Two half discs close the two D-shaped ports of a DN200 water valve, and this part makes them tight. Heights run from the iron ledge round the ports, positive toward the discs; x runs from the middle of the valve.

- It lies in a groove 2 mm deep and 216 mm outside. The groove surrounds two D-shaped islands: radius 95 mm, flats at x = ±14, corners 7 mm.
- The epoxy-coated islands and ledge must stay free of rubber, so that the tool can close on them.
- Each disc's flat border is nominally at height 2.0 when shut. The border runs from radius 87 to 102 mm, and from 2.5 to 26.5 mm beside the middle.
- Springs alone bring a disc just into contact; 16 bar from behind then adds 20.6 kN a disc.
- No leak at 17.6 bar.
- Flow must not pull it out.
- Water and antifreeze, 0 to 80 °C.
- 3,000 a year.

Hot water and antifreeze point to EPDM. Since flow can drag out a loose ring, I mould the rubber straight into the primed groove and vulcanise it there. One piece covers ring and cross strip, so there are no joints.

The body of the seat is 3.7 mm thick: 2 mm in the groove and 1.7 mm above the ledge, just short of the shut disc. Only a bead reaches the disc at first. It is 2 mm wide and stands at 2.4 mm, so the spring alone makes the disc touch it, and back pressure then presses it down past the nominal 2.0 mm. It runs round each port at radius 97 to 99 mm and 10 to 12 mm from the middle, well inside the disc's flat border.

Under back pressure the bead sinks and the broad face takes over, at a mean of about 4.7 MPa. That is high for rubber, and the seat test has to confirm it. The top edges are rounded 1 mm and the bead 0.6 mm.

The part in CadQuery (millimetres):

```python
"""Seat."""

import math

import cadquery as cq

THROAT_R = 91
RIB_W = 36
CAST_FILLET = 3
SEAT_R = 108
SEAT_LAND = 4  # coated ledge round each port, on which the mould closes wherever the cast edge falls
SEAT_DEPTH, SEAT_TOP, SEAT_EDGE_R = 2, 1.7, 1
BEAD_OFFSET, BEAD_W, BEAD_TOP, BEAD_R = 6, 2, 2.4, 0.6


def d_shape(workplane, radius, flat_x, corner):
    # centre of the upper corner arc, and where that arc meets the big one
    cx = flat_x + corner
    cy = math.sqrt((radius - corner) ** 2 - cx**2)
    tx, ty = (c * radius / (radius - corner) for c in (cx, cy))
    return (
        workplane.moveTo(flat_x, -cy)
        .lineTo(flat_x, cy)
        .tangentArcPoint((tx, ty), relative=False)
        .threePointArc((radius, 0), (tx, -ty))
        .tangentArcPoint((flat_x, -cy), relative=False)
        .close()
    )


def ports(grown, z, height):
    """Both ports at the ledge, grown all round."""
    port = d_shape(
        cq.Workplane("XY", origin=(0, 0, z)),
        THROAT_R + grown,
        RIB_W / 2 - grown,
        CAST_FILLET + grown,
    ).extrude(height)
    return port.union(port.rotate((0, 0, 0), (0, 0, 1), 180))


seat = (
    cq.Workplane("XY", origin=(0, 0, -SEAT_DEPTH))
    .circle(SEAT_R)
    .extrude(SEAT_DEPTH + SEAT_TOP)
    .cut(ports(SEAT_LAND, -SEAT_DEPTH, SEAT_DEPTH + SEAT_TOP))
    .faces(">Z")
    .edges()
    .fillet(SEAT_EDGE_R)
)

bead = ports(BEAD_OFFSET + BEAD_W, SEAT_TOP, BEAD_TOP - SEAT_TOP).cut(
    ports(BEAD_OFFSET, SEAT_TOP, BEAD_TOP - SEAT_TOP)
)
seat = seat.union(bead).faces(">Z").edges().fillet(BEAD_R)

result = seat
```
